A small motor in our balance raises and lowers an adjusting weight. This part holds that mechanism together on the base. Heights are from the base's pads; distances are from the weight's axis, which runs crosswise.

- **Base:** M3 threads at ±26 mm, 16 mm behind; more pads at ±26 mm, 6 mm ahead. Posts screwed in there clamp the part.
- **Cam shaft:** height 10.75 mm, under the weight. Right: gear motor outside, boss 4 mm, two M1.6 threads 9 mm apart, level. Left: 3.98 mm journal.
- **Lifter:** 71.2 mm wide, on a 4 mm pin 22 mm behind, height 34 mm.
- **Weight:** put in from above. Its 4 mm tips reach 39.5 mm either side and move between heights 36.5 and 34.5 mm, touching nothing here.
- **Weighing wire:** 14.5 mm ahead, on the middle; keep 7 mm free round it.

The cam bears 14 N. Room: 43 mm either side, 30 mm behind, 54 mm high. Make 4,000 a year without press tools, for 10 to 30 °C.

Shaft, hinge and weight must stay in line, so one U-shaped sheet carries them all. The holes are laser-cut in the flat and two bends bring the uprights opposite each other. No press tool is needed.

I use stainless steel 304, 1.5 mm thick. It needs no coating, and pin and journal wear it less than they would aluminium.

- **Width:** 72 mm inside, which leaves the lifter 0.4 mm per side.
- **Bearing holes:** 4.2 mm, for the hinge pin, the motor's boss and the cam's journal. Two 1.8 mm holes beside the boss take the motor's screws.
- **Slots for the weight's tips:** 7 mm wide and open at the top, so the weight drops in from above. With the weight lowered, 1.5 mm is free round each tip; contact there would falsify the adjustment.
- **Floor:** two 3.4 mm holes for the posts, and a round cut of 8 mm radius in the front edge for the weighing wire.

The uprights are 40 mm high.

CAD program (build123d, mm):

```python
"""Lifter frame. The origin lies 15 mm below the base's pads and 32 mm ahead of the weight's axis; x points right, y to the rear."""

from math import radians, tan
from build123d import *

SIDES = (1, -1)
CUT = Mode.SUBTRACT
UP = (Align.CENTER, Align.CENTER, Align.MIN)
SEAT = 15
HOOK_HOLE = 16
HOOK_Y = 17.5
SHEET = 1.5
WEIGHT_Y = 32
WEIGHT_Z = 51.5
WEIGHT_DROP = 2
TIP_D = 4
STAND_X = 37.5
STAND_Y = (20, 60)
STAND_TOP = 55
STAND_HOLES = [(s * 26, 48) for s in SIDES]
LIFTER_Z = 34
HINGE = (54, 49)
PIN_D = 4
CAM_D = 12
CAM_THROW = 2.25
SHAFT_Z = LIFTER_Z - CAM_D / 2 - CAM_THROW
N20_BOSS = 4  # boss round the shaft, diameter
N20_APART = 9  # the two M1.6 threads, centre to centre


def boss(places, d, z0, z1, draft=1.0, mode=Mode.ADD):
    """Round bosses or cored holes, d across at z0, widening toward z1."""
    radii = d / 2, d / 2 + abs(z1 - z0) * tan(radians(draft))
    with Locations(*[(x, y, min(z0, z1)) for x, y in places]):
        if draft:
            Cone(*(radii if z1 > z0 else radii[::-1]), abs(z1 - z0), align=UP, mode=mode)
        else:
            Cylinder(d / 2, abs(z1 - z0), align=UP, mode=mode)


def folded(points, t, r=None):
    """Section of a sheet bent at the inner radius r, or at one thickness: points run along its middle."""
    with BuildSketch(mode=Mode.PRIVATE) as section:
        with BuildLine():
            FilletPolyline(*points, radius=(r or t) + t / 2)
        trace(line_width=t)
    return section.sketch


def channel(half, ys, z0, z1):
    x = half - SHEET / 2
    section = Plane.XZ.offset(-ys[0]) * folded([(-x, z1), (-x, z0 + SHEET / 2), (x, z0 + SHEET / 2), (x, z1)], SHEET)
    extrude(section, ys[1] - ys[0], dir=(0, 1, 0))


with BuildPart() as stand:
    channel(STAND_X, STAND_Y, SEAT, STAND_TOP)
    boss(STAND_HOLES, 3.4, SEAT, SEAT + SHEET, 0, CUT)
    boss([(0, HOOK_Y)], HOOK_HOLE, SEAT, SEAT + SHEET, 0, CUT)
    with BuildSketch(Plane.YZ):
        with Locations((WEIGHT_Y, STAND_TOP)):
            SlotCenterToCenter(2 * (STAND_TOP - WEIGHT_Z + WEIGHT_DROP), TIP_D + 3, 90)  # the weight's tips never touch it
        with Locations(HINGE):
            Circle(PIN_D / 2 + 0.1)
        with Locations((WEIGHT_Y, SHAFT_Z)):
            Circle(N20_BOSS / 2 + 0.1)  # the motor's boss, and the cam's journal opposite
    extrude(amount=STAND_X, both=True, mode=CUT)
    with BuildSketch(Plane.YZ):  # screws of the N20 motor
        with Locations((WEIGHT_Y, SHAFT_Z)):
            with GridLocations(N20_APART, 0, 2, 1):
                Circle(0.9)
    extrude(amount=STAND_X, mode=CUT)

result = stand.part
```
